Inside a motor's encoder, a lamp shines down through a turning glass disc on to a sensor. One part must carry the lamp and its circuit board and keep dust from the disc. Datum: the encoder base's floor and the shaft's axis.
- Base: round recess 41.1 mm across and 0.8 mm deep; two M2 threads at (±17.8, 0). The recess's rim has a gap 3 mm wide at -y, for the stub of a moulding's gate.
- Lamp board: 41 mm across, underside at 14 mm, with 2.2 mm holes over those threads and a 12 mm hole in the middle, for the tools that set the disc's hub.
- Lamp: hangs from the board at (0, -10). Body 4.7 mm across, down to 7.5 mm; its flange and a tab reaching 4 mm from its centre take the top 1 mm.
- Disc: 26 mm across, up to 3.7 mm. Its hub is 15 mm across up to 5.1 mm, then 9 mm.
- Sensor board on the floor: radius 18.4 mm, only where y is below -5; it is shifted 0.35 mm each way for trimming.
- Connector between the boards: 12.7 x 2.1 mm, centred at (0, -16.2).
- About 80 °C; 10,000 a year.

A ring round the disc can carry lamp and board and keep dust out from the side, so the holder is one injection moulding. The board's 12 mm hole still lets dust in from above: once the hub is set, a round of adhesive film, 16 mm across, must close it. Glass-filled PBT keeps the lamp's place at 80 °C.

The ring is 40.8 mm outside, 14 mm high and 1.5 mm thick. It drops into the base's recess with 0.3 mm of play and sets the board's height. Its gate goes on the outside of its foot at -y, where the gap in the rim takes the stub. Inside it leaves 0.5 mm round the sensor board, just enough for the 0.35 mm trim and the ring's own 0.15 mm of play each way. Two posts merge with the wall and take long M2 screws through board and holder into the base.

The lamp's seat hangs from the top at radius 10 mm and ends 8 mm above the floor, clear of disc and hub collar. Two ribs tie it to the ring and spread to either side of the connector. The bore has 0.05 to 0.10 mm of play round the lamp, so the seat keeps its lean to some 2°; within that, flange and solder set its direction. The seat's top 1.2 mm is cut back for flange and tab.

The part in CadQuery (millimetres):

```python
"""Light holder. A dust ring round the disc, with the lamp's seat and two posts for the main board."""

from math import cos, radians, sin, tan
import cadquery as cq

TRACK_R = 10
HOLDER_D = 40.8
HOLDER_H = 14
HOLDER_WALL = 1.5
POST_R = 17.8
POST_D = 4.5
POSTS = [(POST_R, 0), (-POST_R, 0)]
LAMP_D = 4.7
LAMP_FLANGE_D = 5.4
LAMP_TAB_R = 4
LAMP_SEAT_H, LAMP_RIB_L, LAMP_RIB_ANGLE, LAMP_RELIEF = 6, 13, 65, 1.2
BOARD_HOLE = 2.2
SEAT_DRAFT = 1


def lean(height, angle):
    return height * tan(radians(angle))


def cone(bottom_r, top_r, height, foot):
    """An upright cone standing on the point foot."""
    return cq.Workplane(obj=cq.Solid.makeCone(bottom_r, top_r, height, cq.Vector(*foot), cq.Vector(0, 0, 1)))


def lamp_relief():
    """Room for the lamp's flange and its tab, between the seat and the main board."""
    return cone(LAMP_TAB_R + 0.3, LAMP_TAB_R + 0.4, LAMP_RELIEF, (0, -TRACK_R, HOLDER_H - LAMP_RELIEF))


outside, inside, slope, floor = HOLDER_D / 2, HOLDER_D / 2 - HOLDER_WALL, lean(HOLDER_H, 0.7), HOLDER_H - LAMP_SEAT_H

holder = (
    cq.Workplane("XZ")
    .polyline([(inside, 0), (outside, 0), (outside - slope, HOLDER_H), (inside - slope, HOLDER_H)])
    .close()
    .revolve(360, (0, 0, 0), (0, 1, 0))
)
for x, y in POSTS:
    holder = holder.union(cone(POST_D / 2, POST_D / 2 + slope, HOLDER_H, (x, y, 0)))
    holder = holder.cut(cone(BOARD_HOLE / 2 + slope, BOARD_HOLE / 2, HOLDER_H, (x, y, 0)))

# The seat and its ribs narrow downwards from the top
seat_r = LAMP_FLANGE_D / 2 + 1.1
seat = cone(seat_r - lean(LAMP_SEAT_H, SEAT_DRAFT), seat_r, LAMP_SEAT_H, (0, -TRACK_R, floor))
for side in (1, -1):
    along = (side * sin(radians(LAMP_RIB_ANGLE)), -cos(radians(LAMP_RIB_ANGLE)), 0)
    rib = (
        cq.Workplane(cq.Plane(origin=(0, -TRACK_R, HOLDER_H), xDir=along, normal=(0, 0, -1)))
        .center(LAMP_RIB_L / 2, 0)
        .rect(LAMP_RIB_L, 1.3)
        .extrude(LAMP_SEAT_H, taper=SEAT_DRAFT)
    )
    seat = seat.union(rib)

holder = (
    holder.union(seat)
    .cut(cone(LAMP_D / 2 + 0.05, LAMP_D / 2 + 0.11, LAMP_SEAT_H, (0, -TRACK_R, floor)))
    .cut(lamp_relief())
)

result = holder
```
